In the moving head of a vial crimper, this plate joins the sleeve that holds the jaws to the two rods that guide and stop the head. Use the underside and the crimping axis as datum.

The sleeve comes from below. Its 48 mm shoulder seats on the underside, and its M30 x 1.5 thread stands 10 mm above that. It is unscrewed for cleaning, but must not work loose in use. The rods rise 34 mm to either side of the axis. They are 8 mm thick and tapped M5, with their lower ends at 7 mm. On top sits a 50 mm square shroud with M4 threads on a 38 mm square.

At full air pressure the sleeve pulls down with 1,319 N, and each rod holds half. The head makes up to 30 strokes a minute, at 5 to 40 °C, and is wiped with 70% ethanol. We build 500 a year.

This is a short beam: two rods hold its ends and the sleeve pulls at its middle. I mill it from 6061-T6, 10 mm thick to use the sleeve's whole thread, and anodise it.

The weakest section runs across the 30 mm thread, where 52 − 30 = 22 mm of width is left. Half the thrust, 660 N, acts 24.5 mm from the middle of its half of the thread, so the moment is 16,200 N mm. With the locking hole taken out, the section modulus is 344 mm³, which gives 47 MPa.

That hole is M5 and runs in from the back edge for a brass-tipped set screw. It locks the sleeve without harming its thread. It lies at mid-thickness, where bending is least.

Sockets 8 mm wide and 3 mm deep place the rods, each held by an M5 screw from below. A 15 mm washer there clears the sleeve by 2.5 mm. The shroud's M4 heads are sunk 4.5 mm, because the sleeve's shoulder overlaps them.

The model, in FreeCAD:

```python
"""Head plate."""

import FreeCAD as App
import Part
from FreeCAD import Vector

CLEARANCE = {4: 4.5, 5: 5.5, 8: 9}
COUNTERBORE = {4: 8, 5: 10, 8: 14}
HEAD_THREAD = (30, 1.5)
GUIDE_D = 8
GUIDE_Y = 34
GUIDE_SOCKET = 3
HEAD_PLATE_L, HEAD_PLATE_W, HEAD_PLATE_T, HEAD_PLATE_R = 52, 88, 10, 8
FLANGE_GRID = 38


def grid(dx, dy):
    return [(i * dx / 2, j * dy / 2) for i in (-1, 1) for j in (-1, 1)]


GUIDES = [(0, -GUIDE_Y), (0, GUIDE_Y)]
FLANGE_SCREWS = grid(FLANGE_GRID, FLANGE_GRID)
SLEEVE_LOCK_HOLE = Vector(-HEAD_PLATE_L / 2, 0, HEAD_PLATE_T / 2)


def slab(length, width, radius, height):
    box = Part.makeBox(length, width, height, Vector(-length / 2, -width / 2, 0))
    corners = [e for e in box.Edges if e.BoundBox.ZLength > height / 2]
    return box.makeFillet(radius, corners)


def holes(points, d, z=0, depth=HEAD_PLATE_T):
    return [Part.makeCylinder(d / 2, depth, Vector(x, y, z)) for x, y in points]


def counterbored(points, m):
    return holes(points, CLEARANCE[m]) + holes(points, COUNTERBORE[m], 0, m + 0.5)


plate = slab(HEAD_PLATE_L, HEAD_PLATE_W, HEAD_PLATE_R, HEAD_PLATE_T)
cutters = holes([(0, 0)], HEAD_THREAD[0])
cutters += holes(GUIDES, CLEARANCE[5])
cutters += holes(GUIDES, GUIDE_D, HEAD_PLATE_T - GUIDE_SOCKET, GUIDE_SOCKET)
cutters += counterbored(FLANGE_SCREWS, 4)
cutters.append(Part.makeCylinder(5 / 2, HEAD_PLATE_L / 2, SLEEVE_LOCK_HOLE, Vector(1, 0, 0)))

for cutter in cutters:
    plate = plate.cut(cutter)

result = plate.removeSplitter()
Part.show(result)
```
